I'd like one mounting block to serve two places on the saw, two pieces at each, 480 a year.

Behind the arm's 15 mm nose plate, a pair carries the blade guard's 6 mm stay. The stay must stand far enough off to pass bearing nuts and bolt ends 24 mm deep, with room for a spanner. One block has only 40 mm of width there, between the plate's edge and a washer. On the deck, the other pair holds the belt hood's 3 mm side plate, with its bolts 15 mm above the deck.

In both places two M12 bolts, 44 mm apart, hold the cover. They reach up to 24 mm into the block, and they are slackened or taken out whenever belts are tensioned or changed. The guard weighs about 18 kg; allow 5 g of shaking, 0.9 kN on one block. It's wet and gritty.

A plain length of S235 bar covers both jobs: 80 by 30 mm, and 50 mm deep. It is sawn to length and welded on.

The 50 mm depth leaves 26 mm behind the nuts for a spanner. The 30 mm width fits the 40 mm strip with room for a weld, and laid on its side it puts the bolts 15 mm above the deck. The 80 mm length leaves 18 mm of steel beyond each bolt's centre. At the root, 0.9 kN × 50 mm across the thin way gives 45,000 / (80 × 30² / 6) = 4 MPa, so stiffness and threads matter more than strength.

The two M12 holes are blind, with 28 mm of full thread for the 24 mm bolts. That is more than twice the diameter, for threads that are used often. They are drilled and tapped after welding, through a jig, so that the covers fit.

The model, in build123d:

```python
"""Guard pad. z = 0 is the face that the cover bears on; on the nose plate, the face at z = 50 is welded down."""

from build123d import *

UP = (Align.CENTER, Align.CENTER, Align.MIN)
CUT = Mode.SUBTRACT
PITCH = {3: 0.5, 4: 0.7, 5: 0.8, 6: 1, 8: 1.25, 10: 1.5, 12: 1.75, 16: 2, 20: 2.5, 24: 3}
PAD = (80, 30, 50)
PAD_BOLTS = 44
END_HOLE = (12, 28)  # thread, depth


def half(points):
    """The half section of a round piece, from (radius, z) points."""
    with BuildSketch(Plane.XZ) as section:
        with BuildLine():
            Polyline(*points, close=True)
        make_face()
    return section.sketch


def tapped(d, depth, end, inward):
    """A blind tapped hole on the axis, from its mouth at z = end to the drill's point."""
    core, floor = (d - PITCH[d]) / 2, depth + 3 * PITCH[d]
    return [(r, end + inward * z) for r, z in ((d / 2, 0), (d / 2, depth), (core, depth), (core, floor), (0, floor + 0.6 * core))]


length, width, height = PAD
with BuildPart() as pad:
    Box(width, length, height, align=UP)
    for y in (-PAD_BOLTS / 2, PAD_BOLTS / 2):
        revolve(Pos(0, y) * half([(0, 0)] + tapped(*END_HOLE, 0, 1)), Axis((0, y, 0), (0, 0, 1)), mode=CUT)  # M12

result = pad.part
```
